A 12 mm landing leg of a 23.6 kg drone has to be held under its bottom plate, leaning outward by 13.4 degrees. From the point where the leg's axis meets the plane of the plate's underside, 14 mm outside the plate's edge, with x outboard and y toward the near end of the craft, three M3 screws into the arm hinge above lie at (-48.7, -0.4), (-34.2, 24.7) and (-61.0, 40.2). An M4 screw at (-24.1, -7) holds a tank post against this part's underside. A folding arm swings down 5 mm beyond the last two M3 screws. In a hard landing the skid pushes up with 232 N, 108 mm outboard. The leg must be removable with hand tools. The craft has two of this hand, so 600 are made a year.

All four fixings lie inboard of the leg, so the landing load bends whatever reaches back to them. I make that a flange 8 mm thick. Beside the leg it is about 29 mm wide, and the moment there is 232 x 0.1155 = 27 N m, or about 86 MPa. Milled 6061-T6 yields at roughly three times that. The three M3 screws don't stand in one line, so they resist tipping both ways.

The leg goes into a boss 24 mm deep and 17 mm wide, bored 12.1 mm at the 13.4 degree lean, with 2.4 mm of wall at the sides. The bore starts 4 mm down the leg from the plane of the plate's underside, so the tube butts on the boss's own metal; the plate ends short of the boss and couldn't stop it. A 3.4 mm cross hole takes one screw and nut; with the skid taken off and the leg's clamp on the rail between the legs opened, undo it and the leg comes out. The flange stops 4.5 mm past the outer screws, clear of the folding arm.

CAD program (CadQuery, mm):

```python
"""Leg socket A."""

import math
import cadquery as cq

SIDES = (1, -1)


def sin(degrees):
    return math.sin(math.radians(degrees))


def cos(degrees):
    return math.cos(math.radians(degrees))


def polar(radius, angle, across=0):
    """The point at radius along the direction angle, moved to the left by across."""
    return radius * cos(angle) - across * sin(angle), radius * sin(angle) + across * cos(angle)


CLEAR = {2.5: 2.9, 3: 3.4, 4: 4.5}
ARM_ANGLES = range(0, 360, 60)
ARM_Z = 494
TAB_R = 169
TAB_W = 44
GAP = 40
BOTTOM_T = 2
BOTTOM_TAB_R = TAB_R - 3  # the folding arm swings past it
DECK_Z = ARM_Z - GAP / 2
BELLY_Z = DECK_Z - BOTTOM_T
FORK_SCREWS = [(x, side * 15.5) for side in SIDES for x in (-37, -8)]
GEAR_D = 12
SEAT_PLAY = 0.1
SKID_X = 236
LEG_Y = 107
SPLAY = 13.4
FOAM_D = 38
SKID_Z = FOAM_D / 2
LEG_X = SKID_X - (BELLY_Z - SKID_Z) * sin(SPLAY) / cos(SPLAY)
LEG_SEAT, LEG_BOLT = 4, 15  # down the leg from the plane of the plate's underside
FLANGE_T, FLANGE_R, LEG_BOSS_H = 8, 5, 24  # the flange is stronger in bending than the leg
LEG_BOSS = [(-7.5, -8.5, 4), (14.5, -8.5, 4), (14.5, 8.5, 4), (-7.5, 8.5, 4)]
POST_X = 104
POST_Y = 100


def plate(corners, thickness):
    """A plate below z = 0 from corners (x, y, radius)."""
    body = cq.Workplane("XY").polyline([(x, y) for x, y, _ in corners]).close().extrude(-thickness)
    for x, y, radius in corners:
        corner = cq.selectors.NearestToPointSelector((x, y, -thickness / 2))
        body = body.edges("|Z").edges(corner).fillet(radius)
    return body


FORK_HOLES = [polar(TAB_R + x, angle, y) for angle in ARM_ANGLES for x, y in FORK_SCREWS]
LEG_SCREWS = [(x - LEG_X, y - LEG_Y) for x, y in (FORK_HOLES[i] for i in (6, 7, 5))]  # three of the four under the fork above, and not in one line
LEG_POST = (POST_X - LEG_X, POST_Y - LEG_Y)
FLANGE_END, FLANGE_BACK, FLANGE_SIDE = BOTTOM_TAB_R - TAB_R - 0.5, -15, 20.5  # as the fork sees it: inside the plate's tab, past which the folding arm swings


def leg_flange(hand):
    inner_x, inner_y = LEG_SCREWS[0]
    under_fork = [polar(TAB_R + x, ARM_ANGLES[1], y) for x, y in ((FLANGE_END, -TAB_W / 2), (FLANGE_END, FLANGE_SIDE), (FLANGE_BACK, FLANGE_SIDE))]
    corners = [
        (inner_x - 6, inner_y - 5, FLANGE_R),
        (LEG_POST[0], LEG_POST[1] - 7, FLANGE_R),
        *LEG_BOSS[1:3],
        *[(x - LEG_X, y - LEG_Y, FLANGE_R) for x, y in under_fork],
    ]
    return plate([(x, hand * y, r) for x, y, r in corners], FLANGE_T)


hand = 1

screw_holes = (
    cq.Workplane("XY")
    .pushPoints([(x, hand * y) for x, y in LEG_SCREWS])
    .circle(CLEAR[3] / 2)
    .extrude(-FLANGE_T)
)
post_hole = (
    cq.Workplane("XY")
    .center(LEG_POST[0], hand * LEG_POST[1])
    .circle(CLEAR[4] / 2)
    .extrude(-FLANGE_T)
)

down_leg = cq.Vector(sin(SPLAY), 0, -cos(SPLAY))
leg_seat = (
    cq.Workplane(cq.Plane(origin=down_leg * LEG_SEAT, xDir=(0, 1, 0), normal=down_leg))
    .circle((GEAR_D + SEAT_PLAY) / 2)
    .extrude(2 * LEG_BOSS_H)
)
leg_bolt = (
    cq.Workplane("XZ", origin=(down_leg * LEG_BOLT).toTuple())
    .circle(CLEAR[3] / 2)
    .extrude(15, both=True)
)

result = (
    leg_flange(hand)
    .cut(screw_holes)
    .cut(post_hole)
    .union(plate(LEG_BOSS, LEG_BOSS_H))
    .cut(leg_seat)
    .cut(leg_bolt)
)
```
